- Rear cover of a floor robot; slides on from behind.
- Datum: floor, between the wheels; y rearward, z up.
- Below, it continues a skirt at z = 56: 275 mm radius, flats at x = ±246. It meets the front cover at y = 0. A deck lies above at z = 202.
- Wheels: 150 mm, axle at y 0, z 75. They rise and sink 5 mm on springs. The treads' outer faces are at x = ±242, with edges rounded by 3 mm.
- Side posts: M4 threads at y 90, z 68; faces at x = ±241.7.
- Charging block: face at y = 256, M4 threads at x = ±33, z 91. Two contacts, 44 mm wide and 31 mm high together, stand 5 mm proud.
- Self-aligning plug: two screws 72 mm apart, at y 253, z 174.
- Also carries a 22 mm stop button standing 25 mm high, a 128 x 12 mm light bar and a 72 x 5 mm charge lamp. Their boards have screws 148 mm apart.
- The electronics inside need air.
- 1,000 a year.

Recesses, bosses and vents in one skin suit injection moulding, and 1,000 a year can carry a simple tool. PC-ABS takes knocks and paint.

The cover slides on along y, so the mould opens that way too. The flats lean 0.7° for draft. Vents, lamp slots and bosses all point along y and need no slides. The post holes and the stop button's hole do not, so they are drilled afterwards.

Walls are 3 mm. The top stays 8 mm below the deck and falls away by 2° toward the back. A 20 mm rim round the open top stiffens it.

The charging recess is 16 mm deep. Its floor lies on the block, and a 50 x 35 mm window lets the contacts through, 14 mm inside the outline. The button's recess faces 35° to one side and sinks 17 of its 25 mm.

Wheel arches of 80 mm radius leave 5 mm round the wheel at rest. When it rises by 5 mm, the tread stays inside the wall and its rounded edge clears it by 2 mm. Drafted bosses take tapping screws for both light boards and the plug. The plug's two bosses are 17 mm long. Holes of 8.5 mm, enough for the screws, would leave them solid for 8 mm: 7 mm thick on a 3 mm wall, which would sink the painted face. So their holes go 16 mm deep, and leave 3.6 mm of plastic under the face.

The model, in FreeCAD:

```python
"""Rear shell."""

import math

import FreeCAD as App
import Part
from FreeCAD import Vector

BODY_R, BODY_HALF, WALL = 275, 246, 3
DRAFT, CROWN = 0.7, 2  # degrees; the top falls away toward both ends
SHUT_OFF = 3.5  # degrees of lean on hidden edges where the mould's halves shut on each other
ROOT_R, BACK_R = WALL / 2, 3.5  # inside corners between walls, and the back of a recess's corner
SPLIT = 1.5  # half the seam between the two shells
SHELL_Z = 56
LEDGE_Z = 137
SHELL_TOP = 196
SIDE_BLEND, EDGE_R, TOP_FLANGE = 30, 8, 20
BROW_Y = -418  # the top falls away from this y
ARCH_R = 80
RECESS_Z, BUTTON_Z = (68, 110), 90
SIDE_ANGLE = 35
SIDE_FLOOR = 258
REAR_RECESS = (129, 189)
DOCK_HALF, DOCK_FLOOR, DOCK_Z, DOCK_SCREW_X = 40, 259, 91, 33
LAMP_Z, LAMP_HALF, LAMP_H = 125, 36, 5
LENS_HALF = 64
LENS_H = 12
REAR_LENS_Z = 151
LIGHT_BOARD_Y, LIGHT_SCREW_X = 253, 74
REAR_VENTS, REAR_VENT_Z = ((42, 78), (93, 129), (144, 180)), (168, 175)
VENT_H = 3.5
COVER_POST, COVER_SCREW_Z = (233.7, 90), 68
PLUG_Y, PLUG_SCREW_X, REAR_PLUG_Z = 253, 36, 174  # each cover plugs itself in as it slides home
AXLE_Z = 75
PANEL_HOLE = 22.3  # IEC 60947-5-1
CLEAR = {4: 4.5}
UP = Vector(0, 0, 1)
RIGHT = Vector(1, 0, 0)
BACK = Vector(0, 1, 0)
FORWARD = Vector(0, -1, 0)
SIDES = (-1, 1)


def line(a, b):
    return Part.LineSegment(a, b).toShape()


def arc(a, b, c):
    return Part.Arc(a, b, c).toShape()


def drilled(d, depth, places):
    """Drills for holes; each place is a point on the surface and the direction out of it."""
    return [Part.makeCylinder(d / 2, depth, origin, out * -1) for origin, out in places]


def rounded(x, z, r, y):
    """An upright rectangle with round corners, at y."""
    (x0, x1), (z0, z1) = x, z
    d = r * (1 - math.sqrt(0.5))

    def p(px, pz):
        return Vector(px, y, pz)

    return Part.Wire([
        line(p(x0 + r, z0), p(x1 - r, z0)),
        arc(p(x1 - r, z0), p(x1 - d, z0 + d), p(x1, z0 + r)),
        line(p(x1, z0 + r), p(x1, z1 - r)),
        arc(p(x1, z1 - r), p(x1 - d, z1 - d), p(x1 - r, z1)),
        line(p(x1 - r, z1), p(x0 + r, z1)),
        arc(p(x0 + r, z1), p(x0 + d, z1 - d), p(x0, z1 - r)),
        line(p(x0, z1 - r), p(x0, z0 + r)),
        arc(p(x0, z0 + r), p(x0 + d, z0 + d), p(x0 + r, z0)),
    ])


def plan(inset, z, start=-10, lean=DRAFT):
    """Half of the body's outline: a round end between two flats that lean in for draft, or by another lean."""
    end_r, blend = BODY_R - inset, SIDE_BLEND - inset
    half = BODY_HALF - inset
    a = math.radians(lean)
    normal = Vector(math.cos(a), math.sin(a), 0)
    along = Vector(-math.sin(a), math.cos(a), 0)
    # the blend's centre, from its distances to the flat and to the round end
    d = half * math.cos(a) - blend
    centre = normal * d + along * math.sqrt((end_r - blend) ** 2 - d**2)
    out = Vector(centre).normalize()
    right = [
        Vector(half - start * math.tan(a), start, 0),
        centre + normal * blend,
        centre + (normal + out).normalize() * blend,
        out * end_r,
    ]
    left = [Vector(-p.x, p.y, 0) for p in right]
    wire = Part.Wire([
        line(right[0], right[1]),
        arc(right[1], right[2], right[3]),
        arc(right[3], Vector(0, end_r, 0), left[3]),
        arc(left[3], left[2], left[1]),
        line(left[1], left[0]),
        line(left[0], right[0]),
    ])
    return Part.Face(wire).translated(Vector(0, 0, z))


def hull(inset=0.0, bottom=SHELL_Z):
    """A shell's outer body, or with an inset the room inside it."""
    def top(r):
        return SHELL_TOP - (r + BROW_Y) * math.tan(math.radians(CROWN)) - inset

    points = [(250, -100), (250, top(250)), (720, top(720)), (720, -100), (250, -100)]
    profile = Part.Face(Part.makePolygon([Vector(r, BROW_Y, z) for r, z in points]))
    crown = profile.revolve(Vector(0, BROW_Y, 0), UP, 180)
    body = crown.common(plan(inset, bottom, -10 if inset else SPLIT).extrude(UP * 400))
    rim = [e for e in body.Edges if e.CenterOfMass.z > LEDGE_Z and e.CenterOfMass.y > SPLIT + 1]
    return body.makeFillet(EDGE_R - inset, rim)


def window(x, z, radius, inner=120):
    return Part.Face(rounded(x, z, radius, 300)).extrude(FORWARD * (300 - inner))


def floor_at(angle, distance, along=0, z=BUTTON_Z):
    """A place on a recess's flat floor, angle degrees round from the middle, and the direction out of it."""
    turn = App.Rotation(UP, -angle)
    return turn.multVec(Vector(along, distance, z)), turn.multVec(BACK)


def recess(x, angle, floor, grow=0.0):
    """A drafted pocket with a flat floor; grown by the wall it is the pocket's back."""
    mouth = math.sqrt(BODY_R**2 - ((x[0] + x[1]) / 2) ** 2)
    sections = []
    for y in (mouth - 70, mouth + 60):
        taper = grow + (y - mouth) * math.tan(math.radians(2))
        sections.append(rounded((x[0] - taper, x[1] + taper), (RECESS_Z[0] - taper, RECESS_Z[1] + taper), 4 + taper, y))
    depth = floor - grow
    outside = Part.makeBox(400, 150, 400, Vector(-200, depth, -100))
    outside.rotate(Vector(0, 0, 0), UP, -angle)
    pocket = Part.makeLoft(sections, True, True).common(outside)
    out = floor_at(angle, depth)[1]
    root = [e for e in pocket.Edges if all(abs(v.Point.dot(out) - depth) < 0.001 for v in e.Vertexes)]
    pocket = pocket.makeFillet(ROOT_R + (BACK_R - ROOT_R) * grow / WALL, root)
    if grow:
        pocket = pocket.common(Part.makeCylinder(BODY_R - WALL / 4, 300))
    return pocket


def recesses(part, pockets):
    """Sinks pockets into the round wall, and rounds the root of each on the inside."""
    part = part.fuse([recess(*pocket, WALL) for pocket in pockets])

    def on_wall(v):
        return abs(math.hypot(v.X, v.Y) - (BODY_R - WALL)) < 0.01 and RECESS_Z[0] - 10 < v.Z < RECESS_Z[1] + 10

    part = part.makeFillet(ROOT_R, [e for e in part.Edges if all(on_wall(v) for v in e.Vertexes)])
    return part.cut([recess(*pocket) for pocket in pockets])


def bosses(part, places, length, depth=8.5):
    """Drafted bosses for 2.9 mm tapping screws; each place is a boss's free end, looking away from the wall."""
    part = part.fuse([Part.makeCone(3.3, 3.3 + length * 0.02, length, origin, out * -1) for origin, out in places])
    return part.cut(drilled(2.3, depth, places))


def light_bosses(z):
    return [(Vector(s * LIGHT_SCREW_X, LIGHT_BOARD_Y, z), FORWARD) for s in SIDES]


def plug_bosses(part, z):
    places = [(Vector(s * PLUG_SCREW_X, PLUG_Y, z), FORWARD) for s in SIDES]
    length = math.sqrt((BODY_R - WALL) ** 2 - (PLUG_SCREW_X - 4) ** 2) - PLUG_Y + 0.2
    return bosses(part, places, length, 16)  # cored almost to the wall, or the face outside would sink


def wheel_arch():
    return Part.makeCylinder(ARCH_R, 600, Vector(-300, 0, AXLE_Z), RIGHT)


def top_opening():
    return plan(TOP_FLANGE, SHELL_TOP - 18, lean=SHUT_OFF).extrude(UP * 80)


def shell(vents, rows):
    part = hull().cut(hull(WALL, 0))
    part = part.cut(top_opening())
    part = part.cut(wheel_arch())
    slots = [window(sorted((s * a, s * b)), (z - VENT_H / 2, z + VENT_H / 2), 1.5, 95) for a, b in vents for z in rows for s in SIDES]
    part = part.cut(slots)
    return part.cut(drilled(CLEAR[4], 8, cover_screws()))


def cover_screws():
    x = BODY_HALF - COVER_POST[1] * math.tan(math.radians(DRAFT))
    return [(Vector(s * (x + 0.06), COVER_POST[1], COVER_SCREW_Z), RIGHT * s) for s in SIDES]


REAR_RECESSES = [(REAR_RECESS, SIDE_ANGLE, SIDE_FLOOR), ((-DOCK_HALF, DOCK_HALF), 0, DOCK_FLOOR)]
REAR_STOP = floor_at(SIDE_ANGLE, SIDE_FLOOR, 6)
DOCK_SCREWS = [floor_at(0, DOCK_FLOOR, s * DOCK_SCREW_X, DOCK_Z) for s in SIDES]


def lens_slot(z):
    return window((-LENS_HALF - 0.2, LENS_HALF + 0.2), (z - LENS_H / 2 - 0.2, z + LENS_H / 2 + 0.2), 2.2, LIGHT_BOARD_Y)


def banded(part, heights):
    """The same solid with its tall faces divided into bands, which keeps the narrow bars between the vents true."""
    levels = [0, *heights, 300]
    bands = [part.common(Part.makeBox(600, 400, z1 - z0, Vector(-300, -50, z0))) for z0, z1 in zip(levels, levels[1:])]
    return bands[0].fuse(bands[1:])


part = shell(REAR_VENTS, REAR_VENT_Z)
part = recesses(part, REAR_RECESSES)
part = part.cut(window((-25, 25), (DOCK_Z - 17.5, DOCK_Z + 17.5), 2))
part = part.cut(Part.makeBox(2 * LAMP_HALF, 180, LAMP_H + 0.2, Vector(-LAMP_HALF, 120, LAMP_Z - LAMP_H / 2 - 0.1)))
part = part.cut(lens_slot(REAR_LENS_Z))
part = bosses(part, light_bosses(REAR_LENS_Z) + light_bosses(LAMP_Z), 10.3)
part = plug_bosses(part, REAR_PLUG_Z)
part = part.cut(drilled(PANEL_HOLE, WALL, [REAR_STOP]))
part = part.cut(drilled(CLEAR[4], WALL, DOCK_SCREWS))

result = banded(part, (LEDGE_Z + 3, sum(REAR_VENT_Z) / 2))
Part.show(result)
```
